This arm carries the right drive wheel of an indoor robot and lets it follow the floor. Datum: the wheel axis, 75 mm above the floor.
- Inner face: gearbox with a 35 mm pilot, 4 high, and four M4 threads on a 44 circle, at 0 and 90 degrees.
- Outer face: bearing housing with a 30 mm pilot, 4 long, a 69 mm flange that lies flat, and four M5 screws on a 58 circle, at 45 degrees. A 25 mm coupling turns inside.
- Pivot: parallel axis, 115 ahead and 35 below. Two pressed bushes, 14 outside, 9 long, with 1.5 mm flanges, in a fork 22.3 wide; 0.3 play in all.
- Spring seat: 57 behind, on a level face 10 above the axis, held by an upright M5 screw; up to 118 N.
- Buffers end the swing at 8.7 degrees up and 7.3 down. They face the arm 86 behind and 41 above, and 96 behind and 37 below.
- Wheel load up to 210 N, 73.5 outside the arm's middle.
- 25 a year.

The fork leaves 22.3 - 3 - 0.3 = 19 mm for the arm, so I mill it from 19 mm flat bar in 6061-T6. Pilots, screw circles and pivot bore are then cut square to the same faces, which keeps the wheel parallel to its pivot.

The boss has a 36 mm radius, which leaves 4.5 mm outside the housing's M5 threads. The gearbox screws are fitted from the outer face, where the housing's flange must lie flat. Their heads therefore sink into counterbores 9 mm deep, with 10 mm of metal under them. The 30 mm bore goes right through and clears the coupling; the gearbox pilot has a recess 5 mm deep.

The eye has a 14 mm radius, 7 mm of wall round the bushes. Behind the boss runs a tail 20 mm deep with a round end centred 93.5 mm back. It carries the spring seat on its top edge and meets both buffers. The spring's 118 N, 21 mm from the boss, bends it with only 2 MPa.

The model, in CadQuery:

```python
"""Right swing arm. The origin lies on the wheel's axis, in the inner face; x runs backward, y up and z outward."""

import math
import cadquery as cq

CLEAR = {3: 3.4, 4: 4.5, 5: 5.5, 6: 6.6, 8: 9}

WHEEL_D = 150
AXLE_Z = WHEEL_D / 2
ARM_T = 19
ARM_BOSS_R = 36
ARM_EYE_R = 14
TAIL_R = 10
TAIL_Y = 93.5
PIVOT_Y, PIVOT_Z = -115, 40  # low and far ahead, so that traction changes the wheel's load by a third of itself only
ARM_EYE = (PIVOT_Y, PIVOT_Z - AXLE_Z)
GEARBOX_PILOT = (35, 4)
GEARBOX_PCD = 44
PILOT_D, HOUSING_PCD, COUNTERBORE = 30, 58, 9
BUSH_D = 14
SPRING_Y = 57


def on_circle(center, r, angle):
    return center[0] + r * math.cos(angle), center[1] + r * math.sin(angle)


def arm_blank():
    heading = math.atan2(ARM_EYE[1], ARM_EYE[0])
    spread = math.acos((ARM_BOSS_R - ARM_EYE_R) / math.hypot(*ARM_EYE))
    a, b = heading + spread, heading - spread
    tail = (
        cq.Workplane("XY")
        .center(TAIL_Y / 2, 0)
        .slot2D(TAIL_Y + 2 * TAIL_R, 2 * TAIL_R)
        .extrude(ARM_T)
    )
    return (
        cq.Workplane("XY")
        .moveTo(*on_circle((0, 0), ARM_BOSS_R, a))
        .lineTo(*on_circle(ARM_EYE, ARM_EYE_R, a))
        .threePointArc(on_circle(ARM_EYE, ARM_EYE_R, heading), on_circle(ARM_EYE, ARM_EYE_R, b))
        .lineTo(*on_circle((0, 0), ARM_BOSS_R, b))
        .threePointArc(on_circle((0, 0), ARM_BOSS_R, heading + math.pi), on_circle((0, 0), ARM_BOSS_R, a))
        .close()
        .extrude(ARM_T)
        .union(tail)
        .edges("|Z")
        .edges(cq.selectors.BoxSelector((20, -TAIL_R - 1, 0), (ARM_BOSS_R, TAIL_R + 1, ARM_T)))
        .fillet(8)
    )


pilot = cq.Workplane("XY").circle(GEARBOX_PILOT[0] / 2).extrude(GEARBOX_PILOT[1] + 1)
seat_hole = (
    cq.Workplane("XZ", origin=(SPRING_Y, 0, ARM_T / 2))
    .circle(5 / 2)
    .extrude(TAIL_R + 2, both=True)
)

arm = (
    arm_blank()
    .faces(">Z")
    .workplane(origin=(0, 0, ARM_T))
    .hole(PILOT_D)
    .pushPoints([ARM_EYE])
    .hole(BUSH_D)
    .polarArray(GEARBOX_PCD / 2, 0, 360, 4)
    .cboreHole(CLEAR[4], 8, COUNTERBORE)
    .polarArray(HOUSING_PCD / 2, 45, 360, 4)
    .hole(5)
    .cut(pilot)
)
arm = (
    arm.faces("<Z or >Z")
    .edges("%CIRCLE")
    .filter(lambda e: e.IsClosed() and 2 * e.radius() > BUSH_D - 1)
    .chamfer(0.5)
    .cut(seat_hole)
)

result = arm
```
